Excess disinfectant from a small pot runs back by gravity into a tank below, at most 0.2 L/min, through this part. Heights are from the tank's inside floor. The tank's roof has its outer face at 140 mm, with a rubber grommet for 12 to 13 mm pipe. Straight above, an elbow's tail of 12.7 mm outside diameter ends at 183.4 mm. A sleeve of 12.3 mm bore hose joins the two, and must slide 13 mm down to free the tank. A plug-in check valve for a 10 mm bore goes in the lower end; it hangs 16 mm below that end and must stay 4 mm off the floor. Quantity: 200 yearly.

For the hose to slide from one onto the other, this pipe must match the elbow's 12.7 mm outside. PVC pipe of that size with a 1.5 mm wall resists the disinfectant and leaves a 9.7 mm bore, which grips the valve's plug. At 0.2 L/min the liquid moves at only 0.05 m/s in it.

The valve needs 16 + 4 = 20 mm below the pipe. The top stops at 180 mm, 3.4 mm short of the elbow, so the length is 160 mm. That leaves 40 mm above the roof: 13 mm for the hose's grip and enough bare pipe for it to slide down.

The pipe is faced square in a lathe. A 0.8 mm chamfer outside each end leads it through the grommet and into the hose without cutting them.

The model, in OpenSCAD:

```openscad
// Overflow pipe, upright; z = 0 is its lower end, 20 mm above the tank's inside floor.

$fn = 96;

OVERFLOW_D = 12.7;
PIPE_T = 1.5;
PIPE_LEAD = 0.8;
OVERFLOW_L = 160;

// A pipe with a lead-in at each end.
module pipe(d, wall, length, lead = PIPE_LEAD) {
    rotate_extrude()
        polygon([
            [d / 2 - wall, 0],
            [d / 2 - lead, 0],
            [d / 2, lead],
            [d / 2, length - lead],
            [d / 2 - lead, length],
            [d / 2 - wall, length]
        ]);
}

pipe(OVERFLOW_D, PIPE_T, OVERFLOW_L);
```
